This closes the front end of an actuator's sliding table, to keep dirt out of the guide beneath, while an 8 mm grease nozzle must still reach a nipple behind it; it carries no load, and 2,000 are needed a year. Measured from the tool face and the table's outer edge, the table's end is 59 mm wide and 9.5 mm thick, with M3 threads 4.75 mm deep from the face at 7.5 and 51.5 mm across; the nipple is at 29.5 mm deep and 27 mm across. The fixed frame begins 32 mm down, and a fixed block fills the space under the table from 46 mm across, which the table's end passes when it overruns.

A flat cover with an irregular outline and no load is a laser job, in 5052-H32 sheet. At 3.04 mm the sheet takes a countersunk M3 head flush, with over 1 mm of metal left beneath it, so nothing projects in front.

The plate reaches 31.4 mm down from the tool face, 0.6 mm short of the frame. From 45 mm across it is cut back to the table's own 9.5 mm, which leaves 1 mm beside the fixed block, so an overrun cannot drive one into the other.

For greasing, an 11 mm wide notch rises from the lower edge and ends in a half circle centred on the nipple. The nozzle has 1.5 mm round it, and the fitter need not take the plate off. The corners have a 1.5 mm radius. The two holes are drilled and countersunk in a jig after cutting.

The model, in CadQuery:

```python
"""Front plate. X points up to the tool face, which is at X = 16; the table's outer edge is at Y = -86.5.
z = 0 is the front, where the countersinks open; the face at z = 3.04 seats on the table."""

import cadquery as cq

CLEAR = {3: 3.4, 4: 4.5, 5: 5.5}
CSK_D = 6.8  # for ISO 10642 M3
FRAME_W = 55
FRAME_H = 115
CORE = 53
AXIS_H = FRAME_H - FRAME_W / 2
GUIDE_Y = 28 - AXIS_H
GUIDE_H = 24
CAP_NIPPLE_X = 4
BLOCK_SEAT_X = -17.5
SHOULDER_H = 1.5
RAIL_SEAT_X = BLOCK_SEAT_X + GUIDE_H
TABLE_W = 59
TABLE_T = 9.5
TABLE_GAP = 1
SKIRT_GAP = 0.6
PLATE_T = 3.04  # the sheet gauge nearest to 3
PLATE_PITCH = 44
PLATE_R = 1.5
PLATE_NOTCH_R = 5.5
PLATE_SCREW_X = RAIL_SEAT_X + TABLE_T / 2
TABLE_TOP_X = RAIL_SEAT_X + TABLE_T
TABLE_Y1 = -CORE / 2 - TABLE_GAP
TABLE_Y0 = TABLE_Y1 - TABLE_W
TABLE_Y = TABLE_Y0 + TABLE_W / 2
SKIRT_X = BLOCK_SEAT_X + SHOULDER_H + SKIRT_GAP
END_Y0 = -40.5

# Covers the table's end, and is cut back where it passes the end blocks;
# the notch lets a grease gun reach the guide's nipple.
step_y, nipple_x = END_Y0 - TABLE_GAP, BLOCK_SEAT_X + CAP_NIPPLE_X
outline = [
    (SKIRT_X, TABLE_Y0),
    (TABLE_TOP_X, TABLE_Y0),
    (TABLE_TOP_X, TABLE_Y1),
    (RAIL_SEAT_X, TABLE_Y1),
    (RAIL_SEAT_X, step_y),
    (SKIRT_X, step_y),
]
notch = (
    cq.Workplane("XY")
    .center(nipple_x - PLATE_NOTCH_R, GUIDE_Y)
    .slot2D(4 * PLATE_NOTCH_R, 2 * PLATE_NOTCH_R)
    .extrude(PLATE_T)
)

plate = (
    cq.Workplane("XY")
    .polyline(outline)
    .close()
    .extrude(PLATE_T)
    .cut(notch)
    .edges("|Z")
    .filter(lambda e: abs(e.Center().x - nipple_x) > 1e-3)
    .fillet(PLATE_R)
)

result = (
    plate.faces("<Z")
    .workplane(origin=(PLATE_SCREW_X, TABLE_Y, 0))
    .rarray(1, PLATE_PITCH, 1, 2)
    .cskHole(CLEAR[3], CSK_D, 90)
)
```
